- Closes one headlight window in the nose of a small drone and spreads the light of a single LED over it.
- Datum: body centre on the ground, nose toward −x, z up, in mm.
- Window: an oblong 15 long and 4.4 high, centred at y 21.8, z 11.7, cut along x through a wall 1 thick.
- The wall curves in plan. Its outer face sweeps back from about x −63 at y 15 to x −59 at y 29.5.
- LED: 3 mm, pointing forward, dome tip at x −59.8, y 19, z 11.7. It is 2.8 off the window's middle.
- The lens goes in from inside the shell, before the body is closed.
- Knocks from falls of 1 m; dry use, indoors and out.
- 100,000 a year of this hand.

The LED sits 2.8 mm off centre and close behind the window, so a clear lens would show one bright dot. I take a diffusing PC, which also stands knocks, and mould it. It softens the dot to a patch but doesn't light the window evenly: the dome ends less than 0.5 mm behind a lens about 2.3 mm thick, and the window's outer end lies 10 mm to the side of the LED. That end will be dimmer, and no grade of PC evens that out: it takes a second LED, a flat chip behind the window's outer half. Grades of PC have to be tried as 2.3 mm sheet in front of the lit LED before the mould is cut.

The front is an oblong of 14.8 x 4.2 mm, 0.1 mm clear of the window all round. It follows the nose's curve and stands about 0.2 mm proud. Behind it a flange of 16.6 x 6.4 mm lies against the inside of the wall. It overlaps the window by 0.8 mm at the ends and 1 mm above and below, which gives the glue a face and keeps the lens from falling out forward.

The flange is about 1.1 mm thick, and its back runs parallel to the nose, so it stays clear of the LED's dome. Against a push from outside only the glue holds; that has to be tried in the drop test.

CAD program (CadQuery, mm):

```python
"""Right headlight lens."""

import math
import cadquery as cq

WALL = 1.0
SKIN_DRAFT = 1.0
HALF_WIDTH = 32.5
PARTING = 5.6  # where the two shells meet at nose and tail
SKIN_ROWS = [(0, 64.6, 27.1), (8, 64.4, 26.9), (15, 63.7, 26.4), (21, 62.6, 25.8), (26, 61.1, 25.1), (29.5, 59.5, 24.5), (32, 57.9, 24), (34, 56.2, 23.5)]
SHOULDER = 0.25  # how much squarer the profile is at the sides than in the middle
SKIN_PROFILE = [(1, 0), (0.993, 0.25), (0.972, 0.5), (0.93, 0.71), (0.877, 0.83), (0.8, 0.905), (0.68, 0.957), (0.48, 0.987), (0.25, 0.997)]
BAND_HALF = 12.2
BAND_RISE = 1.05
END_RISE = 0.7  # share of an outward rise of the skin that is kept at nose and tail
LAMP_Z = 11.7
HEADLIGHT = (21.8, 15, 4.4)  # y of the middle, length, height


def tan(degrees):
    return math.tan(math.radians(degrees))


def skin_rows(rise):
    """The rows of both sides, moved out by rise."""
    rows = [(-y, a, h) for y, a, h in SKIN_ROWS[:0:-1]] + SKIN_ROWS
    near = zip(rows[:1] + rows, rows, rows[1:] + rows[-1:])
    moves = {1: rise * END_RISE if rise > 0 else rise, 2: rise}
    return [(r[0], *(r[i] + move * math.hypot(1, (q[i] - p[i]) / (q[0] - p[0])) for i, move in moves.items())) for p, r, q in near]


def skin(rise):
    """The pillow above the parting, grown by rise; it runs on past the flat sides."""
    shares = [(-u, v) for u, v in SKIN_PROFILE] + [(0, 1)] + SKIN_PROFILE[::-1]
    run = [0]
    for (u0, v0), (u1, v1) in zip(shares, shares[1:]):
        run.append(run[-1] + math.hypot((u1 - u0) * SKIN_ROWS[0][1], (v1 - v0) * (SKIN_ROWS[0][2] - PARTING)))
    lean = tan(SKIN_DRAFT + 0.3)
    tangents = [cq.Vector(lean, 0, 1), cq.Vector(lean, 0, -1)]
    sections = []
    for y, a, h in skin_rows(rise):
        square = 1 - SHOULDER * (y / HALF_WIDTH) ** 2
        points = [cq.Vector(u * a, y, PARTING + v ** square * (h - PARTING)) for u, v in shares]
        roof = cq.Edge.makeSpline(points, tangents=tangents, parameters=run, scale=False)
        sections.append(cq.Wire.assembleEdges([roof, cq.Edge.makeLine(points[-1], points[0])]))
    return cq.Workplane(obj=cq.Solid.makeLoft(sections))


def oblong(sx, y, length, height, inner=56.7, outer=80):
    """A lamp's oblong, carried along x through nose or tail."""
    return (
        cq.Workplane("YZ", origin=(sx * inner, y, LAMP_Z))
        .slot2D(length, height)
        .extrude(sx * (outer - inner))
    )


def lamp_lens(sx, y, length, height):
    """An oblong that stands a little proud of the skin, on a flange that lies against the wall's inside."""
    proud = 0.25 + (BAND_RISE if abs(y) < BAND_HALF else 0)
    lens = oblong(sx, y, length - 0.2, height - 0.2).intersect(skin(proud))
    flange = oblong(sx, y, length + 1.6, height + 2).intersect(skin(-WALL - 0.03))
    return lens.union(flange).cut(skin(-2 * WALL - 0.1))


result = lamp_lens(-1, *HEADLIGHT)
```
